A thumb latch of 1.52 mm sheet lies on the face of a 3.2 mm hardened shears blade and turns there with this part, which has to hold it, turn with it and stop it. The blade has a 5 mm hole. Beside the hole its face has a pocket 1.8 mm deep, with a nose of 1.6 mm radius centred 2.5 mm from the axis; the pocket's middle lies 9 degrees on from the locked position, and the latch must stop after 26 degrees. Behind the blade come a wave washer, 5.3 mm bore, which gives the right friction when squeezed to 0.75 mm, and a plain washer, 3.2 x 9 x 0.8 mm. The latch pushes sideways with 40 N. It must never work loose or rust in the dishwasher. 200,000 a year.

Friction has to be set by length and not by how hard the end is closed, so this is a shouldered rivet. The 4.9 mm shoulder is 1.52 + 3.2 + 0.75 = 5.47 mm long. The plain washer seats on its end, and peening the 3.1 mm tail clamps only that washer; the wave washer keeps its 0.75 mm.

Soft 304 stainless suits both cold heading and peening, and doesn't rust. The domed head is 7.6 mm across and holds the latch down.

Under the head a lobe is upset in the same die. It is 3 mm long, so it passes through the latch, which it keys, and enters the pocket by about 1.5 mm. Its 0.9 mm nose, centred 2.6 mm out, is narrower than the pocket's and can swing 17 degrees to each side of the middle. From the locked position that makes 9 + 17 = 26 degrees.

The part in FreeCAD (millimetres):

```python
"""Latch rivet."""

import math
import FreeCAD as App
import Part
from FreeCAD import Vector

BLADE_T = 3.2
LATCH_T = 1.52
RIVET_HOLE = 5
RIVET_WASHER = (3.2, 9, 0.8)
WAVE_GAP = 0.75  # the height that the wave washer is squeezed to, the middle of its travel
RIVET_HEAD_D, RIVET_RIM, RIVET_HEAD_H = 7.6, 0.4, 1.7
RIVET_D, RIVET_L = RIVET_HOLE - 0.1, LATCH_T + BLADE_T + WAVE_GAP  # its shoulder runs through latch, blade and wave washer
TAIL_D, PEEN_D, PEEN_H = 3.1, 5, 1
LOBE = (RIVET_D / 2, 0.9, 2.6)
LOBE_L = 3


def lobe(r, nose_r, nose_at):
    """A circle that is drawn out along x to a round nose."""
    turn = math.acos((r - nose_r) / nose_at)
    x, y = r * math.cos(turn), r * math.sin(turn)
    nose_x, nose_y = nose_at + nose_r * math.cos(turn), nose_r * math.sin(turn)
    outline = [
        Part.LineSegment(Vector(x, -y, 0), Vector(nose_x, -nose_y, 0)),
        Part.Arc(Vector(nose_x, -nose_y, 0), Vector(nose_at + nose_r, 0, 0), Vector(nose_x, nose_y, 0)),
        Part.LineSegment(Vector(nose_x, nose_y, 0), Vector(x, y, 0)),
        Part.Arc(Vector(x, y, 0), Vector(-r, 0, 0), Vector(x, -y, 0)),
    ]
    return Part.Face(Part.Wire([curve.toShape() for curve in outline]))


def domed(d, rim, height, shank):
    """A domed head on z = 0, over a shank given as (radius, z) from the head down to the axis."""
    rise = height - rim
    dome_r = ((d / 2) ** 2 + rise**2) / (2 * rise)
    half = math.asin(d / 2 / dome_r) / 2
    middle = Vector(dome_r * math.sin(half), 0, height - dome_r * (1 - math.cos(half)))
    points = [Vector(x, 0, z) for x, z in [(d / 2, rim), (d / 2, 0), *shank, (0, height)]]
    dome = Part.Arc(points[-1], middle, points[0]).toShape()
    profile = Part.Face(Part.Wire(Part.makePolygon(points).Edges + [dome]))
    return profile.revolve(Vector(0, 0, 0), Vector(0, 0, 1), 360)


def rivet_shank(tail):
    """Shoulder and tail of the rivet, the tail so long."""
    return [(RIVET_D / 2, 0), (RIVET_D / 2, -RIVET_L), (TAIL_D / 2, -RIVET_L), (TAIL_D / 2, -RIVET_L - tail), (0, -RIVET_L - tail)]


def rivet_blank(tail):
    head = domed(RIVET_HEAD_D, RIVET_RIM, RIVET_HEAD_H, rivet_shank(tail))
    return head.fuse(lobe(*LOBE).extrude(Vector(0, 0, -LOBE_L))).removeSplitter()


peen_z = -RIVET_L - RIVET_WASHER[2] - PEEN_H
peen = Part.makeCylinder(PEEN_D / 2, PEEN_H, Vector(0, 0, peen_z))
peen = peen.makeFillet(0.7 * PEEN_H, [e for e in peen.Edges if e.BoundBox.ZMax < peen_z + PEEN_H / 2])

result = rivet_blank(RIVET_WASHER[2]).fuse(peen).removeSplitter()
Part.show(result)
```
